The jaws of a robot's bag gripper swing on 25 mm shafts that hang under two slotted aluminium beams. Each shaft end needs a support for a 6005 bearing (47 mm outside, 12 mm wide), 1,200 supports a year. The beam's underside is 40 mm wide, lies 38 mm above the shaft's axis and has an 8 mm slot along its middle for M8 slot nuts. A swing arm turns 23 mm outboard of the beam's middle. Expect 2.5 kN across the shaft from any side, dust, and a weight that counts because the arm carries it.

Weight at the end of the arm asks for aluminium, and 2.5 kN allows it. The block is sawn from 6061 flat bar, milled and bored.

Its foot is 98 mm long and 15 mm thick, with a screw hole 39 mm to each side of the axis. Both screws stand clear of the 60 mm wide body and can be reached from below. The block is 36 mm deep along the shaft, so it stays within the beam's width and leaves 5 mm to the swing arm.

The bearing seat is 12 mm deep and opens outboard. Behind it the bore narrows to 40 mm, and this 3.5 mm shoulder stops the outer ring. Beside the seat 6.5 mm of wall remains, and 10 mm behind it. Together the two sides have about 640 mm², so the full load pulls them with 4 MPa on average.

The part in FreeCAD (millimetres):

```python
"""Bearing block."""

import FreeCAD as App
import Part
from FreeCAD import Vector

LEAD = 1
BEARING_FIT = 0.03
SCREW_HOLE = 9  # clearance for M8
BEAM_BOTTOM = -135
JAW_Z = -173
BLOCK, BLOCK_FOOT, BLOCK_SCREW_X, JAW_BEARING = (60, 36), (98, 15), 39, (25, 47, 12)  # 6005
X, Y, Z = Vector(1, 0, 0), Vector(0, 1, 0), Vector(0, 0, 1)
SIDES = (-1, 1)

BLOCK_H = BEAM_BOTTOM - JAW_Z
foot_z = BLOCK_H - BLOCK_FOOT[1]

body = Part.makeBox(BLOCK[0], BLOCK[1], BLOCK_H + BLOCK[0] / 2,
                    Vector(-BLOCK[0] / 2, -BLOCK[1] / 2, -BLOCK[0] / 2))
foot = Part.makeBox(BLOCK_FOOT[0], BLOCK[1], BLOCK_FOOT[1],
                    Vector(-BLOCK_FOOT[0] / 2, -BLOCK[1] / 2, foot_z))
block = body.fuse(foot).removeSplitter()

# bore and bearing seat, from the +y face
face = Y * (BLOCK[1] / 2)
seat_r = (JAW_BEARING[1] - BEARING_FIT / 2) / 2
block = block.cut(Part.makeCylinder(20, BLOCK[1] + 0.5, face, -Y))
block = block.cut(Part.makeCylinder(seat_r, JAW_BEARING[2], face, -Y))
block = block.cut(Part.makeCone(seat_r + LEAD, seat_r, LEAD, face, -Y))

# screw holes through the foot
for way in SIDES:
    at = Vector(way * BLOCK_SCREW_X, 0, foot_z)
    block = block.cut(Part.makeCylinder(SCREW_HOLE / 2, BLOCK_FOOT[1] + 0.5, at, Z))

result = block
Part.show(result)
```
